Behind a robot's battery, this part carries a 12 V converter, fuse, bus bar, two contactors and a 130 x 100 mm control board (screws on 120 x 90 mm), about 0.7 kg, and a floating plug with a 16 x 48 mm nose onto which the 10 kg battery slides. It screws flat to a bulkhead with M5 nuts on 356 x 126 mm and stands across an opening 176 x 148 mm, through which the battery, by way of a rubber buffer, may push with 135 N in a hard stop. The plug's middle lies 12 mm to one side of that pattern's middle and 8 mm below it; the units fix with M4 screws and the board with M3, and 300 are needed a year.

The power parts sit round the battery's plug, so the thick leads stay short, and they are screwed on at the bench. It is a flat plate, 380 x 150 mm, laser cut from 5 mm 5052.

At 5 mm it takes M4 threads directly: ten for the power parts and two for the plug. The board stands on four standoffs pressed into 4.2 mm holes, which keep its underside off the metal. Four plain 5.5 mm holes meet the bulkhead's nuts.

An 18 x 50 mm window leaves the plug's nose 1 mm all round to float. It is also the weakest section. The battery pushes the plate away from the bulkhead, so only the screws hold it, 356 mm apart. That gives at most 135 x 356 / 4 = 12 N m on the 92 mm of plate left beside the window and the plug's two screws, or 31 MPa, well under 5052's yield. The plate bows by about 1.2 mm at most; the plug moves with it and the battery follows, so the two stay joined.

The model, in CadQuery:

```python
"""Rear tray. About the floor's level: y is the height, z points away from the bulkhead."""

import cadquery as cq

CLEAR = {3: 3.4, 4: 4.5, 5: 5.5, 6: 6.6, 8: 9}  # clearance holes
CLINCH = {3: 4.2, 4: 5.4, 5: 6.4}  # holes for self-clinching nuts and standoffs
PLATE_T = 5  # aluminium plates
TRAY_W, TRAY_H, TRAY_T, TRAY_Z, TRAY_SCREWS = 380, 150, PLATE_T, 174, (356, 126)
DRAWER_AT = (12, 166)
DRAWER_HOLES = 64
DRAWER_NOSE = (16, 48)
CONVERTER_AT = (-102, 135)
CONVERTER_HOLES = 86
BUS_AT = (-20, 146)
BUS_HOLES = 76
FUSE_AT = (115, 228)
FUSE_HOLES = 62
CONTACTOR_ATS = ((25, 224), (-90, 218))
CONTACTOR_HOLES = 50
BOARD_AT = (100, 154)
BOARD_HOLES = (120, 90)


def grid(across, along, at=(0, 0)):
    return [(at[0] + i * across / 2, at[1] + j * along / 2) for i in (-1, 1) for j in (-1, 1)]


def pair(across, along, at=(0, 0)):
    return [(at[0] + i * across / 2, at[1] + i * along / 2) for i in (-1, 1)]


REAR_TRAY_NUTS = grid(*TRAY_SCREWS, (0, TRAY_Z))
DRAWER_TAPS = pair(0, DRAWER_HOLES, DRAWER_AT)
REAR_TAPS = pair(CONVERTER_HOLES, 0, CONVERTER_AT) + pair(0, BUS_HOLES, BUS_AT) + pair(FUSE_HOLES, 0, FUSE_AT) + [p for at in CONTACTOR_ATS for p in pair(CONTACTOR_HOLES, 0, at)]


def drawer_window():
    return (
        cq.Workplane("XY")
        .center(*DRAWER_AT)
        .rect(DRAWER_NOSE[0] + 2, DRAWER_NOSE[1] + 2)
        .extrude(-TRAY_T)
        .edges("|Z")
        .fillet(2)
    )


tray = (
    cq.Workplane("XY")
    .center(0, TRAY_Z)
    .rect(TRAY_W, TRAY_H)
    .extrude(-TRAY_T)
    .edges("|Z")
    .fillet(6)
    .cut(drawer_window())
)
for d, spots in ((CLEAR[5], REAR_TRAY_NUTS), (4, REAR_TAPS + DRAWER_TAPS), (CLINCH[3], grid(*BOARD_HOLES, BOARD_AT))):
    tray = tray.cut(cq.Workplane("XY").pushPoints(spots).circle(d / 2).extrude(-TRAY_T))

result = tray
```
